We need the frame that closes the front edge of the kiosk's cabinet and gives the door something to seal on. Measure from the floor under the middle of the door's outer face: x right, y back, z up.

- The cabinet's skin is 1.5 mm steel, 960 wide outside, from z 85 to 1,950, with 140 mm corners. Its front edge is at y 53.
- The door's foam gasket, 7 wide and 4.5 thick, sticks to your front face. It runs 2 to 9 mm inside the skin's outer outline and is squeezed to 3 mm.
- A safety switch, M12 × 1 with a nut behind, looks forward at x -200, z 1,934, flush with your face.
- The freezer's deck, 890 wide, goes in through the opening.

The skin alone is floppy at this edge. Indoor use, painted in the cabinet's colour. 300 a year.

The gasket needs one flat, unbroken face round the whole mouth, so I cut the rim in one piece by laser from 2.5 mm DC01. Four strips would put four joints under the seal.

Its outline is 957 × 1,862 with 138.5 mm corners, which drops inside the 1.5 mm skin and is welded to it. Standing on edge, the ring keeps the skin's front in shape.

The band is 25 mm wide. That leaves an opening of 907, so the 890 deck passes with 8.5 mm on each side. It also leaves room for the switch beside the gasket: the 12 mm hole's upper edge is at z 1,940, and the gasket starts at 1,941. The hole is tapped M12 × 1, and the nut locks the switch from behind.

Powder coat goes on after welding, together with the cabinet.

The model, in OpenSCAD:

```openscad
// Front rim.

$fn = 360;

WIDTH = 960;
BOTTOM = 85;
TOP = 1950;
CORNER = 140;
HALF = WIDTH / 2;
SKIN = 1.5;
PLATE = 2.5;
DOOR_THICK = 50;
DOOR_GAP = 3;
CAB_Y = DOOR_THICK + DOOR_GAP;
RIM_WIDTH = 25;
DOOR_SWITCH_AT = [-200, TOP - 16];
DOOR_SWITCH_D = 12;

module cabinet_outline(inset = 0) {
    offset(r = CORNER - inset)
        translate([CORNER - HALF, BOTTOM + CORNER])
            square([WIDTH - 2 * CORNER, TOP - BOTTOM - 2 * CORNER]);
}

module rim(y) {
    translate([0, y + PLATE, 0])
        rotate([90, 0, 0])
            linear_extrude(PLATE)
                difference() {
                    cabinet_outline(SKIN);
                    cabinet_outline(SKIN + RIM_WIDTH);
                    translate(DOOR_SWITCH_AT)
                        circle(d = DOOR_SWITCH_D);
                }
}

rim(CAB_Y);
```
